This is the back cover of a plug-in electronics module that swings into a rack unit's bay, left end first. It hooks that end and carries the right end's fixing. 3,000 a year; mains lies behind the bay, so it must be flame-retardant.

Datum: middle of the faceplate's back, z forward; mm.
- Faceplate: 132.6 × 40.6.
- Board: 116.4 × 36.8, centred at x -4.2, back at z -16.1. M3 threaded posts in front of it at (-42.5, ±12.3), (9, -11).
- Jacks press the board back near (37.5, 0) and (37.5, 14.5).
- Keys at (-53.8, 6), (-53.8, -11) push back with up to 20 N.
- Connector: 26 × 7 at (-22.5, -9.2), reaching z -22.5.
- Bay: left wall at x -64.9, back at z -22.8. The left wall's notch is 20.3 high, to z -2.1. The case front ends at x -66.8, its back at z 0.5.
- Right seat: z -5.5, from x 58.4, with M3 threads at (62, ±12.7). Screws must stay captive.

A tub with a hook, lugs and seats in one piece calls for moulding, here in PC-ABS V0. Walls are 1.5 mm, with 0.6° draft and rounded roots.

The tub is 120.8 × 40.6 × 22.5 mm, 0.3 mm clear of the bay's left wall and back. Behind the keys, two pads 0.3 mm high close that gap, so a push goes into the bay and doesn't rock the module.

On the left, a tongue 20 mm high and 1.8 mm thick passes the notch with 0.15 mm above and below. It reaches 3.2 mm behind the case front, and its tip tapers to find the notch.

On the right, two ribbed lugs stop on the seat. Each is drilled and tapped M3 for only its first 1.5 mm and is wider behind, so a screw with a waisted shank turns freely yet can't fall out.

Three sunk seats clamp the board to its posts, and two cored posts back it behind the jacks. A 28 × 9 mm window clears the connector.

CAD program (FreeCAD, mm):

```python
"""Module shell. A tub behind the faceplate, which lies in the bay; z = 0 is its rim."""

import math

import FreeCAD as App
import Part
from FreeCAD import Vector

HEIGHT = 43.65
MID = HEIGHT / 2
BAY = (58.2, 191.8)
CLEAR_M3 = 3.4
POST = 16
MODULE_X = sum(BAY) / 2
FACE_H = 40.6
FACE_T = 1.5
KEYS = [(-53.8, 6), (-53.8, -11)]
LOCKS = [(62, 12.7), (62, -12.7)]
MODULE_POSTS = [(-42.5, 12.3), (-42.5, -12.3), (9, -11)]
BOARD_RESTS, REST_D = [(37.5, 0), (37.5, 14.5)], 5
SHELL_X, SHELL_W, SHELL_DEPTH, SHELL_WALL, DRAFT = -4.2, 120.8, 22.5, 1.5, 0.6
LUG, LUG_DEPTH, ROOT = (6.4, 9), 5.5, 0.4  # ROOT: inside corners of the mouldings
TONGUE_X, TONGUE_W, TONGUE_T, TONGUE_PAD = -70, 20, 1.8, 0.3  # it hooks the left end behind the front wall
PCB = 1.6
FLOOR_POST = 8
PCB_TOP = FLOOR_POST + PCB
PLUG_AT, PLUG_SIZE, PLUG_PLAY = (-22.5, PCB_TOP + 3 - MID), (26, 7), 1
PLAY = 0.3


def block(xs, ys, zs):
    size = [abs(b - a) for a, b in (xs, ys, zs)]
    return Part.makeBox(*size, Vector(min(xs), min(ys), min(zs)))


def drafted(points, depth):
    """A convex prism which hangs down from z = 0 and narrows by the draft."""
    inset = depth * math.tan(math.radians(DRAFT))
    top = [Vector(x, y, 0) for x, y in points]
    bottom = []
    for i, corner in enumerate(top):
        a = (top[i - 1] - corner).normalize()
        b = (top[(i + 1) % len(top)] - corner).normalize()
        bottom.append(corner + (a + b) * (inset / a.cross(b).Length) + Vector(0, 0, -depth))
    outlines = [top, bottom[::-1]]
    for i in range(len(top)):
        outlines.append([top[i - 1], bottom[i - 1], bottom[i], top[i]])
    faces = [Part.Face(Part.makePolygon(outline + outline[:1])) for outline in outlines]
    return Part.makeSolid(Part.makeShell(faces))


def rectangle(x, y, width, height):
    return [(x + i * width / 2, y + j * height / 2) for i, j in ((1, 1), (-1, 1), (-1, -1), (1, -1))]


def rounded(x, y, width, height, radius, depth):
    """A drafted block with round corners, which hangs down from z = 0."""
    low_r = radius - depth * math.tan(math.radians(DRAFT))
    up = Vector(0, 0, 1)
    notches, corners = [], []
    for i, (cx, cy) in enumerate(rectangle(x, y, width - 2 * radius, height - 2 * radius)):
        at = Vector(cx, cy, -depth)
        notches.append(Part.makeBox(2 * radius, 2 * radius, depth, at).rotated(at, up, 90 * i))
        corners.append(Part.makeCone(low_r, radius, depth, at, up, 90).rotated(at, up, 90 * i))
    body = drafted(rectangle(x, y, width, height), depth)
    return body.cut(notches).fuse(corners).removeSplitter()


def cones(places, top, bottom_r, top_r, height):
    """Upright cones which hang down from this height."""
    return [Part.makeCone(bottom_r, top_r, height, Vector(x, y, top - height)) for x, y in places]


def edges_at(shape, z):
    return [e for e in shape.Edges if abs(e.CenterOfMass.z - z) < 0.01]


floor, board, wall = SHELL_WALL - SHELL_DEPTH, FACE_T - POST - PCB, SHELL_X + SHELL_W / 2

shell = rounded(SHELL_X, 0, SHELL_W, FACE_H, 2 * SHELL_WALL, SHELL_DEPTH)
shell = shell.makeFillet(SHELL_WALL + ROOT, edges_at(shell, -SHELL_DEPTH))
shell = shell.cut(
    rounded(SHELL_X, 0, SHELL_W - 2 * SHELL_WALL, FACE_H - 2 * SHELL_WALL, SHELL_WALL, -floor)
)

# sunk seats for the screws
shell = shell.fuse(cones(MODULE_POSTS, board, 5, 4.9, board - floor))
shell = shell.cut(cones(MODULE_POSTS, board - SHELL_WALL, 3.5, 3.4, board - floor))
shell = shell.cut(
    [Part.makeCylinder(CLEAR_M3 / 2, SHELL_WALL, Vector(x, y, board - SHELL_WALL)) for x, y in MODULE_POSTS]
)

# cored posts bear the board behind the jacks
shell = shell.fuse(cones(BOARD_RESTS, board, REST_D / 2 + 0.1, REST_D / 2, board - floor))
shell = shell.cut(cones(BOARD_RESTS, board - SHELL_WALL, 1.1, 1, board - floor)).removeSplitter()
shell = shell.makeFillet(ROOT, edges_at(shell, floor))

plug_x, plug_y = PLUG_AT
plug_w, plug_h = PLUG_SIZE[0] + 2 * PLUG_PLAY, PLUG_SIZE[1] + 2 * PLUG_PLAY
shell = shell.cut(
    block(
        (plug_x - plug_w / 2, plug_x + plug_w / 2),
        (plug_y - plug_h / 2, plug_y + plug_h / 2),
        (-SHELL_DEPTH, floor),
    )
)

# pads pass a push on the keys to the bay's back
shell = shell.fuse(cones(KEYS, -SHELL_DEPTH, 2.9, 3, PLAY))

# the tongue tapers into the notch in the bay's left wall, and its pad bears on the back of the front wall
root, edge, half = SHELL_X - SHELL_W / 2 + 1, BAY[0] - MODULE_X, TONGUE_W / 2
tongue = drafted(
    [(root, half), (edge, half), (TONGUE_X, half - 2), (TONGUE_X, 2 - half), (edge, -half), (root, -half)],
    TONGUE_T,
)
shell = shell.fuse(tongue).fuse(block((TONGUE_X + 0.5, edge), (3 - half, half - 3), (0, TONGUE_PAD)))

for x, y in LOCKS:  # ribbed lugs, tapped M3, which keep the waisted screws captive
    ribs = [
        drafted(rectangle(wall + 1.6, rib_y, 5.2, SHELL_WALL), LUG_DEPTH - ROOT) for rib_y in (y - 3.4, y + 3.4)
    ]
    shell = shell.fuse(block((wall - 1, x), (y - 3, y + 3), (-SHELL_WALL, 0)))
    shell = shell.fuse(ribs)
    shell = shell.fuse(rounded(x, y, *LUG, 1, LUG_DEPTH)).removeSplitter()
    shell = shell.cut(Part.makeCylinder(1.5, SHELL_WALL, Vector(x, y, -SHELL_WALL)))
    shell = shell.cut(cones([(x, y)], -SHELL_WALL, 1.8, 1.7, LUG_DEPTH - SHELL_WALL))

result = shell.removeSplitter()
Part.show(result)
```
